- Job: hold a soft neck skin and a 120 g scarf in shape round a robot's moving neck joint.
- Datum: table z = 0, neck axis x = y = 0, front -y; mm.
- The skin's visible surface is given (about 43 from the axis at the neck, flaring into the shoulders); the skin is 3 thick.
- Six skin anchors, seen from above at (±20, -58), (±38, -24), (±22, 40), square to the surface. Their 5 mm shanks end 5.6 under it, on magnets 5 x 2 that let go at 5 N.
- Stands on a base plate at z = 14, with 2.9 mm screws from below at (±27, -17). Beside them a circuit board ends at y = -23 and a servo case begins at y = -10.
- The shoulder shell must lift off past it: oval opening, half width 48, reaching 80 forward and 48 back.
- An open jaw folds the throat down to z = 104 in front; behind, support is wanted to z = 140.
- 100 a year, indoors.

The surface is free-form and the volume small, so it is printed upright in PA12 with the sockets built in. The wall is 2.2 mm and lies exactly 3 mm under the visible skin. The six anchors together can pull outward with no more than 30 N before they let go.

The top edge is at z = 104 in front, then climbs between y = -22 and y = 4 to 140 behind, so the wall stays below the throat's fold. The fold comes right down to this edge, and a square one would chafe the soft skin, so both its corners are rounded to 1 mm, which leaves 0.2 mm of the wall's 2.2 flat between them. The edge's two bends, at y = -22 and y = 4, have a radius of 3 mm, so that the rounding runs round the neck without a break.

A full skirt down to the plate would collide with board and servos. Two 8 mm legs fit the 13 mm strip between them, and webs from z = 72 to 100 tie them into the wall. The outline stays 0.5 mm inside the shell's opening, so the shell lifts off with the core in place. Each socket has a 5.3 mm bore for shank and magnet, with 1 mm of floor behind.

CAD program (FreeCAD, mm):

```python
"""Neck core. It stands on two legs in the shell's opening, so that the shell lifts past it."""

import math
import FreeCAD as App
import Part
from FreeCAD import Vector

SKIN_T = 3
BUST_ROWS = [(5, 130, 130, 62, 25, 2.05, 4), (14, 130, 130, 62, 25, 2.05, 4), (21, 130, 130, 62, 25, 2.05, 4), (25, 129, 127, 62, 25, 2.05, 4), (37, 126, 118, 60, 25, 2.05, 3.6), (51, 121, 104, 50, 25, 2.05, 3),
             (64, 114, 85, 38, 23, 2, 2.4), (72, 78, 66, 40, 14, 2, 2.1), (82, 52, 51, 43, 4, 2, 2), (98, 44, 44, 44, 0, 2, 2), (128, 43, 43, 43, 0, 2, 2), (145, 43, 45, 43, 0, 2, 2),
             (160, 43, 52, 43, 0, 2, 2), (176, 43, 54, 46, 0, 2, 2), (192, 43, 54, 46, 0, 2, 2)]
BUST_PITCH = [(0, 5), (20, 3), (30, 7), (90, 7), (130, 7), (148, 6), (194, 8)]
NECKLINE = (56, 88, 56, 1.75)  # half width, depth to the front and to the back, fullness
NECK_FLANGE = 8
CORE_LINE, CORE_T, CORE_GAP = [(-100, 104), (-22, 104), (4, 140), (60, 140)], 2.2, 0.5
CORE_BEND, CORE_ROUND = 3, 1  # radius of the bends in the top edge, and of its two corners
CORE_LEGS, CORE_LEG_D, CORE_WEB_Z = [(27, -17), (-27, -17)], 8, (72, 100)
MAGNET_T = 2
FOOT_H = 6
PILOT_29 = 2.3
PLATE_T = 8
DECK = FOOT_H + PLATE_T
SHANK_L = 3.5
BUTTON_T = 0.6
BUTTON_COVER = 1.5
SOCKET_D, SOCKET_BORE, SOCKET_FLOOR = 7.6, 5.3, 1
MAGNET_DEPTH = BUTTON_COVER + BUTTON_T + SHANK_L
SOCKET_DEPTH = MAGNET_DEPTH + MAGNET_T + SOCKET_FLOOR
HEM_ANCHORS = [(20, -58), (38, -24), (22, 40)]


def curve(knots, values, t):
    """A smooth curve through the values that never overshoots them."""
    k = min(max(sum(knot <= t for knot in knots) - 1, 0), len(knots) - 2)
    rate = lambda i: (values[i + 1] - values[i]) / (knots[i + 1] - knots[i])

    def slope(i):
        p, q = rate(max(i - 1, 0)), rate(min(i, len(knots) - 2))
        return 2 * p * q / (p + q) if p * q > 0 else 0

    h = knots[k + 1] - knots[k]
    s = min(max((t - knots[k]) / h, 0), 1)
    return (1 + 2 * s) * (1 - s) ** 2 * values[k] + s * (1 - s) ** 2 * h * slope(k) + s * s * (3 - 2 * s) * values[k + 1] + s * s * (s - 1) * h * slope(k + 1)


def lookup(rows, t):
    knots, *columns = zip(*rows)
    return [curve(knots, column, t) for column in columns]


def faired(rows, t):
    """The row at t (0 to 1) of the cubic B-spline that has these control rows."""
    rows = [[2 * a - b for a, b in zip(*rows[:2])], *rows, [2 * b - a for a, b in zip(*rows[-2:])]]
    k = min(int(t * (len(rows) - 3)), len(rows) - 4)
    s = t * (len(rows) - 3) - k
    share = ((1 - s) ** 3, 3 * s ** 3 - 6 * s * s + 4, -3 * s ** 3 + 3 * s * s + 3 * s + 1, s ** 3)
    return [sum(w * v for w, v in zip(share, column)) / 6 for column in zip(*rows[k:k + 4])]


def levels(rows, pitch):
    """Faired rows, as far apart along the outline as pitch asks at each height."""
    fine, run = [faired(rows, k / 600) for k in range(601)], [0]
    for a, b in zip(fine, fine[1:]):
        run.append(run[-1] + math.dist(a[:3], b[:3]) / lookup(pitch, a[0])[0])
    count = round(run[-1])
    return [faired(rows, curve(run, range(601), run[-1] * k / count) / 600) for k in range(count + 1)]


def where(test):
    """The value from 0 to 1 at which test stops being true."""
    low, high = 0.0, 1.0
    for _ in range(24):
        low, high = ((low + high) / 2, high) if test((low + high) / 2) else (low, (low + high) / 2)
    return low


def oval(angle, half, fore, back, n, n_back=None):
    """A point of a full oval; angle 0 is the front and 90 the left."""
    s, c = math.sin(math.radians(angle)), math.cos(math.radians(angle))
    n = n if c > 0 else n_back or n
    r = (abs(s) ** n + abs(c) ** n) ** (-1 / n)
    return half * r * s, -(fore if c > 0 else back) * r * c


def both_sides(side):
    """A ring from its left half, which runs from the front to the back."""
    return [(-x, y, z) for x, y, z in side[:0:-1]] + side[:-1]


def sunk(rings, depth):
    """The rings moved inward, square to their surface; the first and the last stay level."""
    rings = [[Vector(*p) for p in ring] for ring in rings]
    out = []
    for i, ring in enumerate(rings):
        below, above = rings[max(i - 1, 0)], rings[min(i + 1, len(rings) - 1)]
        ways = [(ring[(k + 1) % len(ring)] - ring[k - 1]).cross(above[k] - below[k]).normalize() for k in range(len(ring))]
        out.append([p - way * depth for p, way in zip(ring, ways)])
    for i in (0, -1):
        z = sum(p.z for p in out[i]) / len(out[i])
        out[i] = [Vector(p.x, p.y, z) for p in out[i]]
    return out


def closed(ring):
    spline = Part.BSplineCurve()
    spline.interpolate(Points=[Vector(*p) for p in ring], PeriodicFlag=True, Parameters=[float(k) for k in range(len(ring) + 1)])
    return Part.Wire([spline.toShape()])


def lofted(rings):
    return Part.makeLoft([closed(ring) for ring in rings], True, False, False, 8)


def bust_form(depth):
    """Shoulders and neck, so deep under the visible surface; the deeper bodies reach further at both ends."""
    rings = []
    for z, half, fore, back, ridge, n, n_back in levels(BUST_ROWS, BUST_PITCH):
        side = [oval(7.5 * k, half, fore, back, n, n_back) for k in range(25)]
        rings.append(both_sides([(x, y + ridge, z) for x, y in side]))
    rings = sunk(rings, depth)
    for i, way in ((0, -1), (-1, 1)):
        rings[i] = [p + Vector(0, 0, way * max(depth, 0) / 4) for p in rings[i]]
    return lofted(rings)


def bust_height(x, y):
    def inside(t):
        _, half, fore, back, ridge, n, n_back = faired(BUST_ROWS, t)
        depth, n = (fore, n) if y < ridge else (back, n_back)
        return abs(x / half) ** n + abs((y - ridge) / depth) ** n < 1

    return faired(BUST_ROWS, where(inside))[0]


def neckline(angle, grown):
    half, fore, back, n = NECKLINE
    return oval(angle, half + grown, fore + grown, back + grown, n, 2)


def neckline_prism(grown):
    return Part.Face(closed([(*neckline(180 + 10 * k, grown), -10) for k in range(36)])).extrude(Vector(0, 0, 230))


def rod(a, b, d):
    """A round bar, boss or hole from a to b."""
    a, b = Vector(*a), Vector(*b)
    return Part.makeCylinder(d / 2, (b - a).Length, a, b - a)


def lug(a, b, d, outward):
    """A boss from a to b with a web that runs out into the wall."""
    a, b = Vector(*a), Vector(*b)
    out = Vector(*outward).normalize()
    across = (b - a).cross(out).normalize() * (d / 2)
    end = a + out * 20
    slot = Part.Wire([
        Part.LineSegment(a - across, end - across).toShape(),
        Part.Arc(end - across, end + out * (d / 2), end + across).toShape(),
        Part.LineSegment(end + across, a + across).toShape(),
        Part.Arc(a + across, a - out * (d / 2), a - across).toShape(),
    ])
    return Part.Face(slot).extrude(b - a)


def anchor_place(surface, u, v, side=1):
    """The point of the skin over an anchor, and the direction square to the skin, pointing inward."""
    at, way = surface(u, v), (surface(u + 1, v) - surface(u - 1, v)).cross(surface(u, v + 1) - surface(u, v - 1))
    way = way * math.copysign(1, -way.x * at.x - way.y * at.y)
    return Vector(side * at.x, at.y, at.z), Vector(side * way.x, way.y, way.z).normalize()


def anchor_places(surface, points):
    return [anchor_place(surface, u, v, side) for u, v in points for side in ((1, -1) if u else (1,))]


def hem_anchors():
    return anchor_places(lambda x, y: Vector(x, y, bust_height(x, y)), HEM_ANCHORS)


def plug(place, start, end, d):
    """A round bar or hole under the skin, between two depths."""
    at, way = place
    return Part.makeCylinder(d / 2, end - start, at + way * start, way)


def sockets(places, start=SKIN_T + 1):
    return [plug(place, start, SOCKET_DEPTH, SOCKET_D) for place in places]


def socket_bores(places):
    return [plug(place, 0, MAGNET_DEPTH + MAGNET_T, SOCKET_BORE) for place in places]


def side_view(points):
    """A side view (y, z) drawn right through the neck, with its bends rounded."""
    outline = Part.makePolygon([Vector(-80, y, z) for y, z in [*points, points[0]]])
    prism = Part.Face(outline).extrude(Vector(160, 0, 0))
    return prism.makeFillet(CORE_BEND, [edge for edge in prism.Edges if edge.BoundBox.XLength > 159])


room = bust_form(SKIN_T + CORE_T)
room = room.cut([lug((x, y, CORE_WEB_Z[0]), (x, y, CORE_WEB_Z[1]), CORE_LEG_D, (x, y, 0)) for x, y in CORE_LEGS] + sockets(hem_anchors()))

core = bust_form(SKIN_T)
core = core.common(neckline_prism(-NECK_FLANGE - CORE_GAP))
core = core.common(side_view([*CORE_LINE, (CORE_LINE[-1][0], DECK), (CORE_LINE[0][0], DECK)]))
core = core.cut(room)
rim = [edge for edge in core.Edges if isinstance(edge.Curve, Part.BSplineCurve) and min(v.Z for v in edge.Vertexes) > CORE_LINE[0][1] - CORE_ROUND]
core = core.makeFillet(CORE_ROUND, rim)  # the throat's soft skin folds down onto this edge
core = core.fuse([rod((x, y, DECK), (x, y, CORE_WEB_Z[0]), CORE_LEG_D) for x, y in CORE_LEGS])
core = core.cut([rod((x, y, DECK), (x, y, DECK + 10), PILOT_29) for x, y in CORE_LEGS] + socket_bores(hem_anchors()))

result = core
Part.show(result)
```
